A two-piece metal ring clamp grips a smooth plastic handle. Something soft has to go between them, so that the clamp holds without marking the plastic. Each robot has four such clamps, which makes 600 liners a year.

Datum: the handle's axis and the clamp's middle. The handle is 25 mm in diameter and straight here. The closed clamp has a 27.6 mm bore and is 20 mm wide. Its halves part on a plane through the axis and stay 1 mm apart.

The clamp carries a light spray wand. A knock of 10 N, 60 mm from the axis, must not turn it on the handle. Dilute disinfectant drips on it daily. The liner is fitted by hand, round a handle whose ends are closed.

The handle's ends are closed, so a sleeve cannot be slipped on. The liner is a strip that wraps round it: silicone sheet, which grips smooth plastic and stands dilute disinfectant. It is cut flat and needs no mould.

Clamp and handle leave 1.3 mm between them. A 1.5 mm sheet is squeezed by 0.2 mm, or 13%. The strip is 20 mm wide, like the clamp, and about 80 mm long. It covers 345°, so its ends stay some 3.5 mm apart and cannot overlap when the clamp closes.

The knock asks for 10 × 0.06 = 0.6 N·m. With about 0.3 MPa of pressure on 1,600 mm² and friction of 0.5, the grip is 0.3 × 1,600 × 0.5 × 0.0125 = 3 N·m. The pressure depends on the silicone's hardness, so this should be tested on a wet handle.

The model, in FreeCAD:

```python
"""Clamp liner."""

import FreeCAD as App
import Part
from FreeCAD import Vector

GRIP_D = 25
CLAMP_W = 20
LINER_T = 1.5
LINER_SWEEP = 345


def ring(radii, z0, z1, sweep=360, middle=90):
    """Revolves a rectangular section about Z, with the sweep centred on the middle angle."""
    points = [
        Vector(radii[0], 0, z0),
        Vector(radii[0], 0, z1),
        Vector(radii[1], 0, z1),
        Vector(radii[1], 0, z0),
    ]
    profile = Part.Face(Part.makePolygon(points + points[:1]))
    solid = profile.revolve(Vector(0, 0, 0), Vector(0, 0, 1), sweep)
    return solid.rotated(Vector(0, 0, 0), Vector(0, 0, 1), middle - sweep / 2)


def make_clamp_liner():
    return ring((GRIP_D / 2, GRIP_D / 2 + LINER_T), -CLAMP_W / 2, CLAMP_W / 2, LINER_SWEEP, 0)


result = make_clamp_liner()
Part.show(result)
```
